A robot head nods and tilts on a universal joint, and this is the joint's middle piece. Datum: the point where the two axes cross, x across, y to the rear.

- Four ball bearings, two on each axis, turn on 5 mm shoulder screws with M3 threads 5.5 mm long. The screws enter this part along x and y.
- The bearings' inner rings, 6.8 mm outside, must be clamped against it at x = ±12.6 and y = ±8.1.
- It works between cheeks 17 mm apart along y and lugs 26 mm apart along x, with 13 mm free below the centre and 15 above.
- It tilts with the head, 20° each way about y; the head nods on it, 30° each way about x.
- Load: up to 1.4 kN along the neck, shared by the two bearings of an axis.
- Indoors, hardly ever serviced; the screws must not work loose in their threads.
- 50 a year.

The rings' positions settle two sizes: the block is 25.2 mm long and 16.2 mm wide. At 10 mm high it gives each 6.8 mm ring a full seat and leaves 3.5 mm of metal above and below an M3 thread.

Each screw carries up to 700 N sideways on a short thread, so I choose steel over aluminium. Grade 303 cuts easily and needs no coating. The thread is tapped 6.5 mm deep for a screw that enters 5.5 mm, nearly twice its diameter, and the screws go in with threadlocker.

The piece is milled from flat bar in two set-ups, with its four upright corners chamfered by 3 mm. The 2.5 mm tapping holes are drilled right through, both ways, in a jig. Opposite threads then share one axis, which keeps the bearings of each pair in line.

The part in CadQuery (millimetres):

```python
"""Cross."""

import cadquery as cq

CROSS, CROSS_TAP = (12.6, 8.1, 5), 6.5  # half sizes

cross = (
    cq.Workplane("XY")
    .box(2 * CROSS[0], 2 * CROSS[1], 2 * CROSS[2])
    .edges("|Z")
    .chamfer(3)
)
for side in (">X", ">Y"):
    cross = cross.faces(side).workplane(origin=(0, 0, 0)).hole(2.5)
for side in ("<X", ">X", "<Y", ">Y"):
    cross = cross.faces(side).workplane(origin=(0, 0, 0)).hole(3, CROSS_TAP)  # M3

result = cross
```
